This plate is the front of a glue robot's vertical slide. It carries a 30 ml syringe or another tool of up to 5 kg, and closes the mouth of the head's cover as it travels.

Datum: midway between two dowels, on the plate's rear face; z up.

- Two 8 mm bars behind it at x ±42: 4 mm dowels at z 0; M4 screws at seven heights, z -23.5 to -218.5, 32.5 apart.
- Cover: inner walls at x ±48, inner front face 9 mm ahead of the datum. At the foot of the stroke its mouth is at z -27 and must stay closed.
- Syringe ring, 42 wide: M3 from behind at x ±16, z -230, with a second position at z -255.
- Nozzle holder, 19 wide and 10 high: M3 from behind at x ±5, z -312.
- Needle tip at z -329.5. The operator must see it: no wider than 35 mm within 50 mm of the tip.

A flat plate meets all of this. It is milled from 6061-T6 and anodised gold.

The cover leaves 9 mm in depth and 96 mm in width. I use 8 and 94, so the plate runs with 1 mm at its front and at each side. Its top is at z 8, which is 35 mm above the cover's mouth at the foot of the stroke, so the mouth stays shut.

The full width goes down to z -243, past the ends of the screw rows. Below that the plate tapers at about 45 degrees to a neck 31 mm wide, and then to 19 mm at its end, the width of the nozzle holder. The needle is in view from both sides, and the taper is still wide enough for the ring's lower position.

The M4 heads are sunk 4.2 mm, because they too pass behind the cover. A reamed hole at x -42 and a slot at x 42 take the dowels from the rear, so a plate that has been taken off returns to its place. The dowels stand 84 mm apart in separate bars. A 4 H7 hole leaves an m6 dowel 0.008 mm of play at most, so with two round holes an error of a few hundredths in that distance would jam the plate. The slot is 5 mm long in x and 4.02 mm high: its dowel may stand nearly 0.5 mm off to either side, and still keeps the plate from turning.

The part in FreeCAD (millimetres):

```python
"""Tool plate. The brief's datum lies at (0, 258, 594) here; y points to the rear and z up."""

import FreeCAD as App
import Part
from FreeCAD import Vector

CLEAR = {3: 3.4, 4: 4.5, 5: 5.5, 6: 6.6, 8: 9, 10: 11}  # clearance holes, ISO 273
SINK = {3: 6.5, 4: 8, 5: 9.5, 8: 14}  # counterbores for ISO 4762 heads
SMALL_DOWEL = 4
SMALL_DOWEL_SLOT = (5, 4.02)  # for the second dowel, so that the distance between the two can scatter
LEAD_IN = 0.5
Z_MID = 560
CHEEK_X = 42
TOOL_Y, TOOL_T, TOOL_HALF, TOOL_SHOULDER = 250, 8, 47, 351
SLIDE_Z, TOOL_TOP = Z_MID + 34, 602  # at the foot of the stroke the plate's top is still 35 inside the cover
NECK_HALF, NECK_Z, NOSE_HALF, NOSE_Z = 15.5, (287, 320), 9.5, 277
TOOL_SCREW_Z = [375.5 + 32.5 * k for k in range(7)]
CHEEK_Y = TOOL_Y + TOOL_T
RING_Z = 364
RING_SPARE_Z = 339
RING_SCREW_X = (-16, 16)
NOSE_SCREW_X = (-5, 5)
Y = Vector(0, 1, 0)


def both(size):
    return -size, size


def drill(shape, d, mouths, way, depth):
    return shape.cut([Part.makeCylinder(d / 2, depth, Vector(*mouth), way) for mouth in mouths])


def bore(shape, d, mouths, way, depth):
    """A reamed or bored hole with its lead-in."""
    shape = drill(shape, d, mouths, way, depth)
    return shape.cut([Part.makeCone(d / 2 + LEAD_IN, d / 2, LEAD_IN, Vector(*mouth), way) for mouth in mouths])


def counterbore(shape, thread, mouths, way, depth, sink):
    shape = drill(shape, CLEAR[thread], mouths, way, depth)
    return drill(shape, SINK[thread], mouths, way, sink)


def prism(corners, ys):
    """An outline, extruded along y; a third number rounds that corner."""
    points = [Vector(c[0], ys[0], c[1]) for c in corners]
    solid = Part.Face(Part.makePolygon(points + points[:1])).extrude(Y * (ys[1] - ys[0]))
    for x, z, radius in [c for c in corners if len(c) == 3]:
        middle = Vector(x, (ys[0] + ys[1]) / 2, z)
        solid = solid.makeFillet(radius, [e for e in solid.Edges if e.CenterOfMass.distanceToPoint(middle) < 0.01])
    return solid


def slot_wire(length, width, y):
    """A slot along x around the second dowel, length over all."""
    r = width / 2
    left, right = CHEEK_X - length / 2 + r, CHEEK_X + length / 2 - r
    low, high = SLIDE_Z - r, SLIDE_Z + r
    return Part.Wire([
        Part.LineSegment(Vector(left, y, low), Vector(right, y, low)).toShape(),
        Part.Arc(Vector(right, y, low), Vector(right + r, y, SLIDE_Z), Vector(right, y, high)).toShape(),
        Part.LineSegment(Vector(right, y, high), Vector(left, y, high)).toShape(),
        Part.Arc(Vector(left, y, high), Vector(left - r, y, SLIDE_Z), Vector(left, y, low)).toShape(),
    ])


NOSE_MID = (NOSE_Z + NECK_Z[0]) / 2

side = [(TOOL_HALF, TOOL_TOP, 1), (TOOL_HALF, TOOL_SHOULDER), (NECK_HALF, NECK_Z[1], 6), (NECK_HALF, NECK_Z[0]), (NOSE_HALF, NOSE_Z)]
plate = prism(side + [(-c[0], *c[1:]) for c in side[::-1]], (TOOL_Y, CHEEK_Y))
plate = counterbore(plate, 4, [(x, TOOL_Y, z) for x in both(CHEEK_X) for z in TOOL_SCREW_Z], Y, TOOL_T, 4.2)
plate = drill(plate, CLEAR[3], [(x, TOOL_Y, z) for x in RING_SCREW_X for z in (RING_Z, RING_SPARE_Z)] + [(x, TOOL_Y, NOSE_MID) for x in NOSE_SCREW_X], Y, TOOL_T)
plate = bore(plate, SMALL_DOWEL, [(-CHEEK_X, CHEEK_Y, SLIDE_Z)], -Y, TOOL_T)

# the slot points at the round hole
slot = Part.Face(slot_wire(*SMALL_DOWEL_SLOT, CHEEK_Y)).extrude(Y * -TOOL_T)
plate = plate.cut(slot)
lead_in = Part.makeLoft([
    slot_wire(*[size + 2 * LEAD_IN for size in SMALL_DOWEL_SLOT], CHEEK_Y),
    slot_wire(*SMALL_DOWEL_SLOT, CHEEK_Y - LEAD_IN),
], True, True)
plate = plate.cut(lead_in)

result = plate.removeSplitter()
Part.show(result)
```
